When a toy quadcopter's propeller is taken off, its shaft must not drop out of the bearings. This small piece holds it there. Take the top face of the upper bearing, an oiled bronze bush of 4 mm outside diameter, as z = 0.

The shaft is 1.96 mm across. With the shaft in the middle of its 0.3 mm end play, a flat starts at z 0.15 and runs upward, 0.75 mm from the axis, which forms a small shoulder. The propeller's hub, 5.3 mm across at its foot, must come to rest at z 1.15, or its cross screw will miss the hole in the shaft.

At rest the piece slides on the bush and carries a rotor of up to 4 g. In a landing at 20 g that becomes 0.8 N. It is fitted by hand at a bench, with no glue near the oil. We need 400,000 a year.

The piece is a bearing face, a stop and a spacer in one. Acetal slides well on oiled bronze and keeps its size in damp air, so the hub's height stays true.

It is a plain ring, 4.6 mm across and 1 mm high. The height puts the hub's foot at z 1.15. The diameter covers the bush's whole face and stays inside the hub's foot.

The bore is D-shaped and 0.09 mm smaller than the shaft, so it needs no glue. In a landing the propeller's hub stands on it and passes the 0.8 N to the bush. With the propeller off, the press holds only shaft and gear. Its flat lands on the shaft's shoulder. The person at the press therefore cannot push it too far, and the shaft always keeps its 0.3 mm of end play. It is injection moulded, with the gate on the rim, away from both faces that bear.

CAD program (CadQuery, mm):

```python
"""Shaft collar. Here z = 0 is the ring's underside, which lies at z 0.15 in the brief."""

import math
import cadquery as cq

PRESS = 0.09
SHAFT_D = 1.96
FLAT_X = 0.75
RING_D = 4.6
RING_H = 1

bore_r = (SHAFT_D - PRESS) / 2
flat_x = FLAT_X - PRESS / 2
flat_y = math.sqrt(bore_r**2 - flat_x**2)

collar = (
    cq.Workplane("XY")
    .circle(RING_D / 2)
    .extrude(RING_H, taper=2)
    .moveTo(flat_x, -flat_y)
    .lineTo(flat_x, flat_y)
    .threePointArc((-bore_r, 0), (flat_x, -flat_y))
    .close()
    .cutBlind(RING_H)
)

result = collar
```
